Two angular-contact bearings, 60 x 78 x 10 mm, carry a robot's roll shaft back to back. On the 60 mm shaft, a gear hub and this spacer fill the way between their inner rings, and a lock nut draws the stack together. With the outer rings on their shoulders the spacer's gap is 30 mm, from the rear bearing to the gear. The inner ring's face reaches out to about 66 mm, and the outer ring, which stands still, begins just beyond. The bearings need a light preload that doesn't depend on how hard the fitter pulls the nut. Sixty a year.

The spacer's length sets the preload, so that is the one size that needs care. The 30 mm gap is only nominal: it adds up from the housing's shoulders, the hub and the bearings, and a few hundredths of error there would swallow the preload or multiply it. So each spacer, 29.98 mm by the drawing, is ground to suit its own arm: 0.02 mm short of the gap measured there with the outer rings on their shoulders. The nut can then close the inner rings by just that much before the stack is solid, and further tightening adds hardly any preload.

Its bore is 60.3 mm, so it slides over the shaft without locating on it. The outside is 66 mm, which covers the inner ring's face and stays off the outer ring. That leaves a wall of 2.85 mm, and within the chamfers each end face keeps 446 mm² to take the clamping.

I turn it from C45 tube and grind both ends, since a face out of square would tilt the inner ring. The edges are chamfered 0.3 mm. It needs no hardening, because nothing slides on it.

The part in build123d (millimetres):

```python
"""Roll spacer."""

import math
from collections import namedtuple
from build123d import *

ADD = Mode.ADD
HERE = Location()


def oblong(u0, u1, v0, v1, corner=0):
    return [(u0, v0, corner), (u1, v0, corner), (u1, v1, corner), (u0, v1, corner)]


def segments(points):
    """Lines (a, None, b) and arcs (a, middle, b) round points (u, v, corner). A corner above 0 is a radius, below 0 a chamfer."""
    spots, bends = [Vector(p[0], p[1]) for p in points], []
    for k, p in enumerate(points):
        here, size = spots[k], p[2] if len(p) > 2 else 0
        back, on = (spots[k - 1] - here).normalized(), (spots[(k + 1) % len(spots)] - here).normalized()
        half = math.acos(max(-1, min(1, back.dot(on)))) / 2
        reach = size / math.tan(half) if size > 0 else -size
        middle = here + (back + on).normalized() * (size / math.sin(half) - size) if size > 0 else None
        bends.append((here + back * reach, middle, here + on * reach))
    out = []
    for bend, following in zip(bends, bends[1:] + bends[:1]):
        out += [s for s in (bend, (bend[2], None, following[0])) if (s[2] - s[0]).length > 1e-6]
    return out


def sketch(points):
    return Face(Wire([Edge.make_three_point_arc(a, m, b) if m else Edge.make_line(a, b) for a, m, b in segments(points)]))


def turned(profile, places=(HERE,), mode=ADD):
    """A profile of (diameter, z, corner) revolved about the z axis of each place."""
    solid = Solid.revolve(Plane.XZ * sketch([(p[0] / 2, *p[1:]) for p in profile]), 360, Axis.Z)
    add([solid.moved(place) for place in ([places] if isinstance(places, Location) else places)], mode=mode)


Bearing = namedtuple("Bearing", "name bore outside width grams")
J4_BEARING = Bearing("sealed angular contact ball bearing 71812, 60 x 78 x 10", 60, 78, 10, 105)
ELBOW_FRONT = 70
STAGE_X = (84, 97, 110)  # where each stage's wheel begins
ROLL_PRELOAD = 0.02  # the spacer is ground so much shorter than the housing's shoulders ask, and the nut draws the two bearings together, back to back
ROLL_SPACER_L = STAGE_X[2] - ELBOW_FRONT - J4_BEARING.width - ROLL_PRELOAD
ROLL_SPACER = oblong(J4_BEARING.bore + 0.3, 66, 0, ROLL_SPACER_L, -0.3)

with BuildPart() as spacer:
    turned(ROLL_SPACER)

result = spacer.part
```
